- Task: drive a rear wheel from its axle shaft and carry the brake disc.
- Datum: the outer face of the shaft's bearing, outward positive. The bearing's inner ring is 33.6 mm across there.
- The shaft is 25 mm and ends at +80.5. An 8 x 7 x 50 mm key lies from +22.5 to +72.5.
- An M10 bolt in the shaft's end, with a 38 mm washer, clamps the hub against the bearing.
- A fixed plate with a 45 mm hole covers 0 to +9.5. Screw heads on it reach to +17.5 and come within 27.5 mm of the axis.
- The disc seats at +82.5 and the wheel at +87.5, both with 60 mm bores; the disc's hollow is 124 mm across.
- Four M12 studs with 13 mm knurls, on a 100 mm circle.
- Worst torque 370 N m, in an emergency stop.
- 200 a year.

At 370 N m the key pushes with about 30 kN. Over its 42 mm straight length and 3 mm height in the hub, that is 235 MPa, which C45 bears.

The inner end is a 33.4 mm nose, so it presses only on the bearing's inner ring. From there the hub widens to a 42 mm barrel, which turns 1.5 mm clear of the fixed plate's hole.

The bore ends at +81.5, 1 mm beyond the shaft. The washer therefore clamps the hub and doesn't bottom on the shaft. A 44 mm recess sinks washer and bolt head inside the spigot.

The flange is 122 mm across and 12 mm thick for the studs, and the 59.9 mm spigot centres disc and wheel. The stud holes are 12.7 mm, which gives the 13 mm knurls 0.3 mm to bite. In 13 mm holes, no smaller than the knurls, the studs would turn under the wheel nuts.

The hub is turned from both ends, then drilled and reamed. The keyway is broached right through, since a broach needs a way out. At its corners it leaves the nose a wall of only 0.4 mm, which the broach could bulge, so the inner end stays at 42 mm until then and the nose is turned down afterwards. Zinc plating follows, with the fits masked.

The model, in OpenSCAD:

```openscad
// Rear hub. Z runs outward; the brief's datum, the bearing's outer face, lies at Z = 22.47.

$fn = 192;

HEAVY = 9.53;

STUDS = 4;  // PCD 4 x 100, M12
STUD_PCD = 100;
SPIGOT_D = 60;
HUB_FLANGE = [93, 105];
CALIPER_Z = 32;
REAR_BEARING_Z = CALIPER_Z - HEAVY;  // outer face of the rear wheel bearing

BARREL_R = 21;
BARREL_FILLET = 2;
eps = 0.1;

// The outside of a hub from its barrel to the spigot's end.
function hub_flange(barrel, fillet) =
    let (z0 = HUB_FLANGE[0], z1 = HUB_FLANGE[1], r = SPIGOT_D / 2 - 0.05)
    [
        for (a = [180:-7.5:90])
            [barrel + fillet + fillet * cos(a), z0 - fillet + fillet * sin(a)],
        [60, z0], [61, z0 + 1], [61, z1 - 1], [60, z1],
        [r, z1], [r, 119], [r - 1, 120]
    ];

module hub_body() {
    z = REAR_BEARING_Z;
    rotate_extrude()
        polygon(concat(
            [[12.5, z + 0.5], [13, z], [16.7, z], [16.7, z + 2], [BARREL_R, z + 8]],
            hub_flange(BARREL_R, BARREL_FILLET),
            [[22, 120], [22, 104], [12.5, 104]]
        ));
}

module stud_holes() {
    for (k = [0:STUDS - 1])
        rotate([0, 0, 45 + 360 * k / STUDS])
            translate([STUD_PCD / 2, 0, HUB_FLANGE[0] - eps])
                cylinder(d = 12.7, h = HUB_FLANGE[1] - HUB_FLANGE[0] + 2 * eps);
}

module rear_hub() {
    difference() {
        hub_body();
        stud_holes();  // the studs' 13 mm knurls bite here
        translate([0, -4, 0])
            cube([15.8, 8, 120]);  // DIN 6885 keyway
    }
}

rear_hub();
```
